Two places in a toy dragonfly call for the same flat block, three studs by three on the 8 mm grid, 100,000 a year. Under the head it presses up into two rows of bricks and carries a lamp on its middle row, while a jaw's and two palps' studs plug into it from below. On the back it sits on a single row of studs and takes a smooth tile. Studs are 4.8 x 1.7 mm, and a plate is 3.2 mm high. Neighbouring blocks stand edge to edge at 24 mm. The builder presses it on and prises it off by hand.

It must grip a stud at any of nine places below and offer nine above. The body is 23.8 mm square, which leaves 0.1 mm on each side for the neighbours, and 3.2 mm high with a 1.2 mm roof.

Underneath, a stud is held between the outer wall and tubes that stand between the grid points, or in the middle place by the tubes alone. The wall is 1.5 mm thick. Four tubes, 6.6 mm outside and 4.75 inside, each touch the four studs around them. The gaps are 0.05 mm narrower than a stud, so thin walls give a little and the grip stays light enough for fingers. The room for studs is 2.0 mm deep, so a 1.7 mm stud never touches the roof.

ABS springs back from such a small squeeze and holds its size well. The injection mould parts at the lower rim, and its core forms the whole underside.

CAD program (build123d, mm):

```python
"""Plate 3x3."""

import math
from functools import cache
from build123d import *

UP = (Align.CENTER, Align.CENTER, Align.MIN)
PITCH = 8
PLAY = 0.1  # off each face, so that neighbours never bind
GRIP = 0.05  # interference of pins, axles, bars and studs
STUD = 4.8
STUD_HIGH = 1.7
PLATE = 3.2
ROOF = 1.2


def outline(points, plane=Plane.XY):
    with BuildSketch(plane) as sketch:
        with BuildLine():
            Polyline(*points, close=True)
        make_face()
    return sketch.sketch


def turned(*profile):
    """A round feature about z, from its (radius, z) profile."""
    with BuildPart() as part:
        revolve(outline(profile, Plane.XZ), Axis.Z)
    return part.part


@cache
def stud():
    return turned((0, -0.2), (STUD / 2, -0.2), (STUD / 2, STUD_HIGH - 0.2), (STUD / 2 - 0.2, STUD_HIGH), (0, STUD_HIGH))


def hollow_underside(long, wide):
    """The room under a plate, with the tubes or pins that grip the studs below."""
    seat = (STUD - GRIP) / 2
    Box((long - 1) * PITCH + 2 * seat, (wide - 1) * PITCH + 2 * seat, 2 * (PLATE - ROOF), mode=Mode.SUBTRACT)
    if long == 1:
        return
    with GridLocations(PITCH, PITCH, long - 1, max(wide - 1, 1)):
        if wide == 1:
            Cylinder(PITCH / 2 - seat, PLATE - ROOF, align=UP)
        else:
            Cylinder(PITCH / math.sqrt(2) - seat, PLATE - ROOF, align=UP)
            Cylinder(seat, PLATE - ROOF, align=UP, mode=Mode.SUBTRACT)


long = 3
wide = 3
studs = True

with BuildPart() as part:
    Box(long * PITCH - 2 * PLAY, wide * PITCH - 2 * PLAY, PLATE, align=UP)
    chamfer(part.edges().group_by(Axis.Z)[-1], 0.3)
    hollow_underside(long, wide)
    if studs:
        with Locations((0, 0, PLATE)), GridLocations(PITCH, PITCH, long, wide):
            add(stud())

result = part.part
```
